A low deck on an instrument's top plate needs its left and rear sides closed and its lid supported at their corner. Datum: the deck's outer rear left corner on the plate; seen from the front, x right, y to the rear, z up.

- Deck outline: 180.9 x 112.8 mm. The lid's underside is at z 16.8.
- A lid screw, M4, comes down at (7.5, -9.8); the lid can't be reached from below.
- M3 threads in the plate at (8, -37.3) and (154, -7.8), open from above until the lid is on.
- A 1.2 mm wall closes front and right. Its front leg starts at x 1.4; the inner face of its right leg is at x 179.7.
- A tower stands 0.2 mm behind the rear side.
- Visible from outside, wiped with isopropanol.
- Yearly need: 300.

Left and rear side become one L of 1.2 mm DC01, 16.8 mm high, so the rear left corner is a bend and not a joint. The left leg runs the full 112.8 mm and covers the front wall's end; the rear leg stops 0.2 mm short of the right wall.

Everything that holds it is bent inward from the same blank, because the tower leaves no room behind. Two feet 10 mm wide take the M3 screws from above. At the top a tab carries an M4 clinch nut for the lid. It widens to 14 mm past its bend, which gives the 7.9 mm nut body metal all round. Reliefs 2 mm wide beside each tab keep the bends from tearing the wall.

The corner is bent first, then the tabs with short punches. Brushing and nickel finish the visible faces.

The part in FreeCAD (millimetres):

```python
"""Deck rear wall. Left and rear wall of the deck. Origin in the middle of the top plate's face; the brief's datum lies at (-66, 4.8, 0)."""

import FreeCAD as App
import Part
from FreeCAD import Vector

UP = Vector(0, 0, 1)
DOWN = Vector(0, 0, -1)
RIGHT = Vector(1, 0, 0)
FRONT = Vector(0, -1, 0)

CLEAR = {2: 2.4, 2.5: 2.9, 3: 3.4, 4: 4.5, 5: 5.5, 6: 6.6}
CLINCH = {3: (4.2, 6.3, 1.5), 4: (5.4, 7.9, 2)}  # shank, body, height
TOP_Z = 165
SKIN = 1.2
RELIEF = 2
GAP = 0.2
DECK_X = (-66, 114.9)
DECK_Y = (-108, 4.8)
DECK_TOP = 183
DECK_SCREW_X, DECK_SCREW_Y = (-58.5, 107), (-98.5, -5)
DECK_FEET = {"front": (-27, -100), "left": (-58, -32.5), "right": (107, -32.5), "rear": (88, -3)}
TAB_W = 10
TAB_REACH = 13
NUT_TAB_REACH, NUT_PAD = 16, 14  # room round an M4 clinch nut


def bore(shape, points, along, d, depth):
    """Flat-bottomed holes, or through ones."""
    for p in points:
        shape = shape.cut(Part.makeCylinder(d / 2, depth, p, along))
    return shape


def block(p, q):
    """A box between two opposite corners."""
    low = Vector(min(p.x, q.x), min(p.y, q.y), min(p.z, q.z))
    return Part.makeBox(abs(q.x - p.x), abs(q.y - p.y), abs(q.z - p.z), low)


def folded(start, corner, end, t):
    """The section of a sheet whose middle runs through three points; the square bend has an inside radius of t."""
    a = (corner - start).normalize()
    b = (end - corner).normalize()
    centre = corner + (b - a) * (1.5 * t)
    middle = (a - b).normalize()
    inner, outer = t, 2 * t
    in_start, in_end = start + b * (t / 2), end - a * (t / 2)
    out_start, out_end = start - b * (t / 2), end + a * (t / 2)
    edges = [
        Part.LineSegment(in_start, centre - b * inner),
        Part.Arc(centre - b * inner, centre + middle * inner, centre + a * inner),
        Part.LineSegment(centre + a * inner, in_end),
        Part.LineSegment(in_end, out_end),
        Part.LineSegment(out_end, centre + a * outer),
        Part.Arc(centre + a * outer, centre + middle * outer, centre - b * outer),
        Part.LineSegment(centre - b * outer, out_start),
        Part.LineSegment(out_start, in_start),
    ]
    return Part.Face(Part.Wire([e.toShape() for e in edges]))


def tab(shape, at, toward_edge, along, width=TAB_W, reach=TAB_REACH, pad=0, t=SKIN):
    """A tab bent square from the edge of a cover's wall, between two reliefs. at: where the middles of wall and tab cross; pad: its width past the bend."""
    across = along.cross(toward_edge)
    root = 2 * t  # the reliefs reach half a thickness past the bend
    half = along * (t / 2) + toward_edge * root + across * (width / 2 + RELIEF)
    shape = shape.cut(block(at - half, at + half))

    section = folded(at - toward_edge * root, at, at + along * reach, t)
    section.translate(across * (-width / 2))
    shape = shape.fuse(section.extrude(across * width))
    if pad:
        half = toward_edge * (t / 2) + across * (pad / 2)
        shape = shape.fuse(block(at + along * (root + t) - half, at + along * reach + half))
    return shape.removeSplitter()


DECK_WALL_H = DECK_TOP - SKIN - TOP_Z
DECK_LEFT = DECK_X[0] + SKIN / 2
DECK_REAR = DECK_Y[1] - SKIN / 2
REAR_WALL_NUTS = [(DECK_SCREW_X[0], DECK_SCREW_Y[1])]

path = [
    Vector(DECK_LEFT, DECK_Y[0], 0),
    Vector(DECK_LEFT, DECK_REAR, 0),
    Vector(DECK_X[1] - SKIN - GAP, DECK_REAR, 0),
]
wall = folded(*path, SKIN).extrude(UP * DECK_WALL_H)
wall = tab(wall, Vector(DECK_LEFT, DECK_SCREW_Y[1], DECK_WALL_H - SKIN / 2), UP, RIGHT, reach=NUT_TAB_REACH, pad=NUT_PAD)
wall = tab(wall, Vector(DECK_LEFT, DECK_FEET["left"][1], SKIN / 2), DOWN, RIGHT)
wall = tab(wall, Vector(DECK_FEET["rear"][0], DECK_REAR, SKIN / 2), DOWN, FRONT)
wall = bore(wall, [Vector(x, y, DECK_WALL_H) for x, y in REAR_WALL_NUTS], DOWN, CLINCH[4][0], SKIN)
wall = bore(wall, [Vector(*DECK_FEET[foot], 0) for foot in ("left", "rear")], UP, CLEAR[3], SKIN)

result = wall.removeSplitter()
Part.show(result)
```
